Three times in each robot thumb, 600 a year, a small motor lies beside a ball screw and turns it by gears, and this housing joins them and swings on a pin. Heights count from the gears' outer face: the gears fill the first 1.4 mm; a 7 x 3 mm thrust bearing sits on the screw from 2.4; the 8 mm motor, with an M5 x 0.5 nose, stands 8.4 mm from the screw with its face at 4.8; and a bronze ram of 7.15 mm with its nut slides beyond, the nut's lower end rising from 6.3 to 18.0. The 2 mm pin crosses 6.8 mm beside the screw's axis at height 6.6, through a 3.0 mm beam in two of the drives and into a post beside the housing in the third, and because of that offset a peak thrust of 372 N also pushes the ram sideways with up to 128 N; a sensor strip 2 x 16 mm must lie along the ram.

The side force decides the form: the ram needs a bore that is closed all round, not an open rail. I mill the housing from 7075 and hard-anodise it, so that the bronze ram has a hard face to slide on.

The bore is 7.2 mm, and the case ends at 27.1, which still guides ram and nut over 9.1 mm at full stroke. Only the last 2 mm are notched, for the lever that the ram pushes. The barrel's wall is 0.9 mm there, and 0.65 beside the motor, because the axes are only 8.4 mm apart.

The bearing rests on a shoulder 0.7 mm thick, which 372 N shears with 24 MPa. A flange beside it has the motor's thread and a short bore for its pilot. Two ears, 1.5 and 2.4 mm thick, grip the pin. Where they straddle a beam, the thin one takes a little over half of the load, about 210 N, or 70 MPa; at the post, the thick one next to it takes it all, at most 393 N, or 82 MPa. A flat on the back takes the sensor.

The part in build123d (millimetres):

```python
"""Drive case. Carries a motor and, beside it, a screw and its ram; it hangs on a pin by its two ears."""

import math
from build123d import *

PIN_PRESS = 1.98  # reamed hole that grips a pin
EYE_R = 1.9
SLOT_W = 2.6
SIDE_PLAY = 0.05
LEAD_IN = 0.3
PILOT_STEP = 0.5
PILOT_L = 0.6
STRIP_L = 16.0
BEAM_T = 3.0
BEAM_X = -0.6
LEVER_T = 2.4
EAR_T = 1.5
GEAR_MODULE = 0.4
EVEN_PAIR = (21, 21)
BOND_PLAY = 0.03
SMALL_MOTOR_THREAD = 5.0
SMALL_MOTOR_FACE = 4.8
SMALL_MOTOR_ANGLE = 174
SMALL_THRUST_W = 3.0
CASE_BEARING_D = 7.0
CASE_LIP_D = 5.8
RAM_BORE = 7.2
CASE_FROM, CASE_SHOULDER, CASE_TO, CASE_R, CASE_GAP, CASE_NOTCH = 1.7, 2.4, 27.1, 4.8, 4.15, 25.1
CASE_STEP, CASE_BARREL_R = 15.6, 4.5
CASE_SENSOR = (4.3, CASE_TO - STRIP_L / 2)  # Y and Z of the stroke sensor's seat, on the case's back
CASE_LUG = (-6.8, 6.6)
X, Y, Z = (1, 0, 0), (0, 1, 0), (0, 0, 1)


def polar(length, angle, about=(0, 0)):
    return about[0] + length * math.cos(math.radians(angle)), about[1] + length * math.sin(math.radians(angle))


def belt(*wheels):
    """The face inside a belt laid anticlockwise round wheels (u, v, radius): radius 0 is a corner, a negative one a hollow."""
    runs = []
    for (u0, v0, r0), (u1, v1, r1) in zip(wheels, wheels[1:] + wheels[:1]):
        out = math.degrees(math.atan2(v1 - v0, u1 - u0) - math.acos((r0 - r1) / math.hypot(u1 - u0, v1 - v0)))
        runs.append((polar(r0, out, (u0, v0)), polar(r1, out, (u1, v1)), out))
    edges = []
    for (u, v, r), (_, come, before), (leave, reach, after) in zip(wheels, runs[-1:] + runs[:-1], runs):
        wrap = (after - before) % 360 if r > 0 else -((before - after) % 360)
        if r and math.dist(come, leave) > 1e-6:
            edges.append(Edge.make_three_point_arc(come, polar(r, before + wrap / 2, (u, v)), leave))
        edges.append(Edge.make_line(leave, reach))
    return Face(Wire(edges))


def corners(*points):
    return Face(Wire.make_polygon(points))


def oblong(u0, u1, v0, v1):
    return corners((u0, v0), (u1, v0), (u1, v1), (u0, v1))


def disc(u, v, r):
    return Pos(u, v) * Face(Wire.make_circle(r))


def across(face, x0, x1, mode=Mode.ADD):
    """Extrudes a side view (y, z) from x0 to x1."""
    extrude(Plane.YZ.offset(x0) * face, x1 - x0, dir=X, mode=mode)


def through(face, y0, y1, mode=Mode.ADD):
    """Extrudes a front view (x, z) from y0 to y1."""
    extrude(Plane.XZ.offset(-y0) * face, y1 - y0, dir=Y, mode=mode)


def along(face, z0, z1, mode=Mode.ADD):
    """Extrudes a plan (x, y) from z0 to z1."""
    extrude(Plane.XY.offset(z0) * face, z1 - z0, dir=Z, mode=mode)


def turned(*profile, at=Plane.XY, mode=Mode.ADD):
    """Revolves a profile of (diameter, z) about the z axis of a plane."""
    revolve(at.location * (Plane.XZ * corners(*[(d / 2, z) for d, z in profile])), Axis(at.origin, at.z_dir), mode=mode)


def hole(at, way, d, depth, lead=0.0):
    """A flat-bottomed hole from a point, with a lead-in chamfer."""
    mouth = [(d + 2 * lead, 0), (d, lead)] if lead else [(d, 0)]
    turned((0, 0), *mouth, (d, depth), (0, depth), at=Plane(at, z_dir=way), mode=Mode.SUBTRACT)


def pin_hole(place, d, reach=12):
    hole((-reach, *place), X, d, 2 * reach)


def motor_seat(at, way, thread, depth):
    """The tapped hole for a motor's nose, and the bore for its pilot."""
    hole(at, way, thread, depth)
    hole(at, way, thread + PILOT_STEP, PILOT_L + 0.1)


GEAR_CENTRES = GEAR_MODULE * sum(EVEN_PAIR) / 2
SMALL_MOTOR_AT = polar(GEAR_CENTRES, SMALL_MOTOR_ANGLE)
BEAM_GAP = (BEAM_X - 2 * SIDE_PLAY, BEAM_X + BEAM_T + 2 * SIDE_PLAY)  # room for the beam, in the thumb's own X; only its width, 3.2, counts here, where the gap between the ears runs from X = -4.4 to -1.2
CASE_EAR_X = -LEVER_T / 2 - (BEAM_GAP[1] - BEAM_GAP[0]) - EAR_T


def case_flange(grow=0.0):
    return belt((0, 0, CASE_R + grow), (*SMALL_MOTOR_AT, CASE_GAP + grow))


mx, my = SMALL_MOTOR_AT
with BuildPart() as case:
    along(case_flange(), CASE_FROM, SMALL_MOTOR_FACE)
    along(disc(0, 0, CASE_R), CASE_FROM, CASE_STEP)
    along(disc(0, 0, CASE_BARREL_R), CASE_STEP, CASE_TO)
    across(belt((*CASE_LUG, EYE_R), (-4.1, CASE_LUG[1] - EYE_R, 0), (-4.1, CASE_FROM, 0), (0, CASE_FROM, 0), (0, CASE_LUG[1] + 3, 0), (-4.5, CASE_LUG[1] + 3, 0)), CASE_EAR_X, LEVER_T / 2)
    across(corners((-10, 0), (CASE_LUG[0] + 2.7, 0), (CASE_LUG[0] + 2.7, 12), (-10, 12)), CASE_EAR_X + EAR_T, -LEVER_T / 2, Mode.SUBTRACT)
    along(disc(mx, my, CASE_GAP) & oblong(mx, 0, -6, 6), SMALL_MOTOR_FACE, CASE_TO, Mode.SUBTRACT)
    hole((0, 0, CASE_TO), (0, 0, -1), RAM_BORE, CASE_TO - CASE_SHOULDER - SMALL_THRUST_W - 0.3, LEAD_IN)
    for plan in (oblong(-SLOT_W / 2, SLOT_W / 2, -6, 0), oblong(0, 6, -SLOT_W / 2, SLOT_W / 2)):  # ways of the lever and of its pin
        along(plan, CASE_NOTCH, CASE_TO, Mode.SUBTRACT)
    through(oblong(-3, 3, CASE_TO - STRIP_L - 0.3, CASE_TO), CASE_SENSOR[0], 6, Mode.SUBTRACT)
    hole((0, 0, CASE_TO), (0, 0, -1), CASE_BEARING_D + BOND_PLAY, CASE_TO - CASE_SHOULDER)
    hole((0, 0, 0), Z, CASE_LIP_D, CASE_SHOULDER)
    motor_seat((mx, my, SMALL_MOTOR_FACE), (0, 0, -1), SMALL_MOTOR_THREAD, SMALL_MOTOR_FACE)
    pin_hole(CASE_LUG, PIN_PRESS)

result = case.part
```
